- Two of these face each other in a vacuum interrupter, one behind each contact: 40,000 a year.
- Each leads the current partly round the axis on its way from stem to contact. This makes an axial magnetic field in the gap that keeps a 25 kA arc spread out. Both must turn it the same way.
- Datum: the stem's end face, z = 0. It is 28 mm across on the fixed stem and 39 mm on the moving one. A 15.9 mm spigot, 8 mm long, stands on it.
- Contact disc: 46 mm across, brazed on at z = 17. A step on it, 26.9 mm across and 1 mm deep, reaches back into this part to centre it.
- A steel support tube, 22 mm outside and 16 inside, stands between z = 6 and z = 16. It takes the 2,500 N contact force from the disc and hands it on through this part to the stem.
- Continuous current 1,250 A; heat leaves only through the stem.
- Brazed at 900 °C; used in vacuum.

Low loss and clean brazing mean oxygen-free copper. The shape is a cup: a 6 mm floor carries the support's force in plain compression, and the wall between 27 and 46 mm carries the current.

Six slots cut that wall into sloping fingers, so current can't go straight up. Each is a flat cut, 1 mm wide at 27°, running nearly a quarter turn round the wall. Flat slots open to the outside can be sawn in one clamping on an indexed arbor after turning; true helical slots would need slower milling. Since both coils are the same part, facing each other, their current turns the same way.

The fingers keep about 370 mm² together, or 3.4 A/mm² at 1,250 A. I estimate 4.7 mT per kA in the gap, to be tested.

The 16 mm hole fits the spigot and the 27 mm bore takes the disc's step, each with 0.1 mm for braze. The outer edge at the stem end has a 1.5 mm radius to ease the field.

The model, in OpenSCAD:

```openscad
// Field coil.

$fn = 180;

SPIGOT_D = 16;
CONTACT_D = 46;
SLOTS = 6;
COIL_H = 17;
COIL_BORE = 27;
COIL_FLOOR = 6;
COIL_R = 1.5;
SAW_W = 1;  // leaves 370 mm2 in the six fingers
SAW_SLOPE = 27;
SAW_FLOOR = 7.5;
SAW_Z = 13.5;
eps = 0.01;

// Cylinder with its lower outer edge rounded
module blank() {
    rotate_extrude()
        hull() {
            square([CONTACT_D / 2 - COIL_R, COIL_H]);
            translate([0, COIL_R])
                square([CONTACT_D / 2, COIL_H - COIL_R]);
            intersection() {
                translate([CONTACT_D / 2 - COIL_R, COIL_R])
                    circle(COIL_R);
                square([CONTACT_D / 2, COIL_H]);
            }
        }
}

module bore() {
    translate([0, 0, -eps])
        cylinder(d = SPIGOT_D, h = COIL_H + 2 * eps);
    translate([0, 0, COIL_FLOOR])
        cylinder(d = COIL_BORE, h = COIL_H - COIL_FLOOR + eps);
}

module saw_cut() {
    translate([SAW_FLOOR, 0, SAW_Z])
        rotate([SAW_SLOPE, 0, 0])
            translate([0, -CONTACT_D, -SAW_W / 2])
                cube([CONTACT_D, 2 * CONTACT_D, SAW_W]);
}

difference() {
    blank();
    bore();
    // the slots lead the current round the axis
    for (i = [0 : SLOTS - 1])
        rotate([0, 0, i * 360 / SLOTS])
            saw_cut();
}
```
